- Job: upper deck of a small six-legged walking robot; all the legs hang from it.
- Datum: plate centre, 0° to the right.
- Leg horns: 21 mm discs against the underside, centred on a 100 mm radius at 0, 45, 135, 180, 225 and 315°. Each takes two 2 mm self-tapping screws, 14 mm apart, in any direction. A centre screw with a 4.8 mm head must be reached from above.
- The same horn positions are wanted free at 90 and 270°.
- Four M3-tapped posts below, on a 70 mm radius at 0, 90, 180 and 270°.
- A battery and controller, 100 x 60 mm, pass through the middle. A deck for them takes M3 screws at 112 x 112 mm.
- Load: up to 0.63 N m of bending from a leg in walking, and 1.6 N m when a foot snags.
- Dry, indoor use; low price.
- 200 a year.

Everything here lies in one plane, and 200 a year will not pay for a mould, so the plate is laser cut from 4.5 mm acrylic. The 2.2 mm horn-screw holes are drilled.

Each horn position gets a lobe of 15 mm radius, which leaves 4.5 mm of plate round the 21 mm disc. A 7 mm hole in its middle lets the centre screw and driver through. The two horn screws lie along the radius, as the horns allow. The net section across the lobe is then 30 - 7 = 23 mm, and 1.6 N m gives about 21 MPa, which the 7 mm hole about doubles, to 42 MPa, against a short-term strength near 70. Set across the radius, the screw holes would lie in that section too. They would leave 18.6 mm of it and 25 MPa, and a small hole in a bent plate raises the stress about 2.4 times, here to 60 MPa, too near the acrylic's strength. Along the radius, the inner screw hole lies where the plate widens. Even if only 30 mm of width bore the load there, it would see 17 MPa, and 41 at its edge.

Between lobes the edge runs in to 93 mm radius in arcs, which meet the lobes at inner corners of 3 mm radius. These lie at both ends of the net section above, where a sharp corner can treble its 21 MPa to 63, too near the acrylic's strength when a foot snags. The radius keeps the peak there to about 1.5 times, or 32 MPa. The window's corners have the same radius; neither costs the laser anything. The 122 x 120 mm window passes the battery and controller, and still leaves 7 mm of plate inside the nearest post holes. Its corners are stepped by 9 mm, and the deck's 3.4 mm holes sit in those steps.

The model, in OpenSCAD:

```openscad
// Top plate. Six of its eight lobes carry a leg, each on a horn screwed underneath.

$fn = 96;

SHEET = 4.5;
M3_CLEAR = 3.4;
HORN_PITCH = 14;
HORN_SCREW_CLEAR = 2.2;
DRIVER_HOLE = 7;  // lets the centre screw through a plate
LOBES = 8;
LOBE_CIRCLE = 100;
TOP_LOBE = 15;
TOP_HOLLOW = 93;
TOP_WINDOW = [122, 120];
TOP_DECK = [112, 112];
WINDOW_STEP = 9;
PLATE_CORNER = 3;  // radius where the lobes meet the hollows, and in the window; sharp corners could crack
POSTS = 4;
POST_CIRCLE = 70;

step = 360 / LOBES;

// Each hollow is an arc between the sides of two lobes, TOP_HOLLOW from the centre at its deepest
lobe_side = norm([LOBE_CIRCLE, TOP_LOBE]);
half_angle = step / 2 - atan(TOP_LOBE / LOBE_CIRCLE);
half_chord = lobe_side * sin(half_angle);
hollow_depth = lobe_side * cos(half_angle) - TOP_HOLLOW;
hollow_radius = (half_chord^2 + hollow_depth^2) / (2 * hollow_depth);

module polar(radius, count, start = 0) {
    for (k = [0 : count - 1])
        rotate(start + k * 360 / count)
            translate([radius, 0])
                children();
}

module round_outer(r) {
    offset(r = r) offset(delta = -r) children();
}

module round_inner(r) {
    offset(r = -r) offset(delta = r) children();
}

// A body plate's window, with a step in each corner, and in each step a hole for the buyer's deck.
module window(size, deck) {
    round_inner(PLATE_CORNER)
        round_outer(PLATE_CORNER) {
            square([size[0], size[1] - 2 * WINDOW_STEP], center = true);
            square([size[0] - 2 * WINDOW_STEP, size[1]], center = true);
        }
    for (x = [-1, 1], y = [-1, 1])
        translate([x * deck[0] / 2, y * deck[1] / 2])
            circle(d = M3_CLEAR);
}

module outline() {
    round_inner(PLATE_CORNER) {
        difference() {
            circle(r = lobe_side, $fn = 360);
            polar(TOP_HOLLOW + hollow_radius, LOBES, step / 2)
                circle(r = hollow_radius, $fn = 360);
        }
        polar(LOBE_CIRCLE, LOBES)
            circle(r = TOP_LOBE);
    }
}

linear_extrude(height = SHEET, center = true)
    difference() {
        outline();
        window(TOP_WINDOW, TOP_DECK);
        polar(LOBE_CIRCLE, LOBES)
            circle(d = DRIVER_HOLE);
        polar(POST_CIRCLE, POSTS)
            circle(d = M3_CLEAR);
        // Along the radius, clear of the net section across each lobe
        for (side = [-1, 1])
            polar(LOBE_CIRCLE + side * HORN_PITCH / 2, LOBES)
                circle(d = HORN_SCREW_CLEAR);
    }
```
